- Job: one of two arms that carry a camera mast out to the sides of a robot's chassis.
- Datum: the mast's centreline, at the deck's top.
- Mast: aluminium tube, 70 square, its lower end 8 up. The arm meets one side face, 35 out.
- Foot: an aluminium plate 8 thick on the deck, from 150 to 194 out and 130 long fore and aft. Its two M6 screws, 179 out and 50 before and behind the centreline, need room for a socket key.
- Joints to mast and foot are permanent.
- Load: a 15 kg camera head, 453 up, shaken at 2 g in any direction: 125 N m at the arms, shared by both. The cameras zoom far, so stiffness matters more than strength.
- Under a weather cover, -25 to 50 °C.
- 300 a year.

A fore-and-aft shake twists the arm, so the section has to be closed. I use 70 × 40 × 3 rectangular tube in 6061, which welds to mast and foot. Sawn square to 153 mm, it needs no other work.

With 63 N m on each arm over the 115 mm between mast and foot, the tube (J about 354 000 mm⁴) twists 63 000 × 115 / (26 000 × 354 000) = 0.0008 rad, or 0.05°. An open channel of the same outline would be some 260 times softer.

Sideways shaking bends it: 125 N m over screws 358 apart gives 350 N, and at the mast 350 × 144 / 8190 = 6 MPa. That is low even for metal softened by welding.

The 70 mm width matches the mast's face and leaves 10 mm between the tube and each foot screw's head. The tube ends 6 mm short of the foot's outer edge, which leaves a ledge for the weld.

CAD program (CadQuery, mm):

```python
"""Mast beam. x runs out from the mast's centreline; z = 0 is the tube's mid-height, 28 above the deck's top."""

import cadquery as cq

TUB_LIP = 194
MAST = 70
BEAM_H = 40
BEAM_WALL = 3

BEAM_X = (MAST / 2, TUB_LIP - 6)


def make_mast_beam():
    return (
        cq.Workplane("YZ")
        .workplane(offset=BEAM_X[0])
        .rect(MAST, BEAM_H)
        .rect(MAST - 2 * BEAM_WALL, BEAM_H - 2 * BEAM_WALL)
        .extrude(BEAM_X[1] - BEAM_X[0])
    )


result = make_mast_beam()
```
